Rain must not enter the electronics compartment under a robot's deck hatch. The hatch is a flat 3 mm aluminium plate, 382 x 258 mm with 8 mm corners, over a deck opening of 342 x 218 mm. Ten M3 screws hold it, 11 mm in from its edges: four along each long side, evenly spaced, and one in the middle of each end. Each goes into a nut with a closed end, which lets no water through, and whose 7.5 mm round head stands 1 mm above the deck, and the hatch comes to rest on these heads. The seal between hatch and deck must survive repeated opening; 150 a year.

The nut heads fix the closed gap at 1 mm, so the seal's squeeze does not depend on how hard someone turns the screws. I use soft closed-cell EPDM foam 1.5 mm thick, which is squeezed by a third. A hard rubber sheet would bow the plate between the screws. It takes about 35 kPa to squeeze the foam by a quarter, and at least a third more, some 47 kPa, to squeeze it by a third. Over 23,400 mm² it then pushes back with at least 1,090 N, or 109 N a screw.

The frame is 20 mm wide and follows the hatch outside and the opening inside. Holes of 8.5 mm clear the nut heads by 0.5 mm all round, and 4.75 mm of unbroken foam remains between each hole and the opening. One face is adhesive and stays on the deck when the hatch comes off. It is laser-cut from sheet, so there is no cutting die to pay for.

The model, in FreeCAD:

```python
"""Big gasket."""

import FreeCAD as App
import Part
from FreeCAD import Vector

LEFT = -1
RIGHT = 1
SIDES = (LEFT, RIGHT)
HATCH_NUT = (3, 5, 7.5, 4, 10)
HATCH_R = 8
HATCH_EDGE = 11
HATCH_LAP = 20
GASKET_T = 1.5
BIG_HATCH = (-135, 247, 129)


def hatch_screws(start, end, half):
    """Screws round a hatch: at its corners, in the middle of its ends, and along a long side."""
    rows = round((end - start) / 130)
    xs = [start + HATCH_EDGE + k * (end - start - 2 * HATCH_EDGE) / rows for k in range(rows + 1)]
    return [(x, side * (half - HATCH_EDGE)) for x in xs for side in SIDES] + [(xs[0], 0), (xs[-1], 0)]


def rounded_plate(length, width):
    plate = Part.makeBox(length, width, GASKET_T, Vector(-length / 2, -width / 2, 0))
    corners = [e for e in plate.Edges if e.BoundBox.ZLength > GASKET_T / 2]
    return plate.makeFillet(HATCH_R, corners)


def hatch_gasket(start, end, half):
    gasket = rounded_plate(end - start, 2 * half)
    opening = rounded_plate(end - start - 2 * HATCH_LAP, 2 * (half - HATCH_LAP))
    holes = [
        Part.makeCylinder(HATCH_NUT[2] / 2 + 0.5, GASKET_T, Vector(x - (start + end) / 2, y, 0))
        for x, y in hatch_screws(start, end, half)
    ]
    return gasket.cut([opening] + holes)


result = hatch_gasket(*BIG_HATCH)
Part.show(result)
```
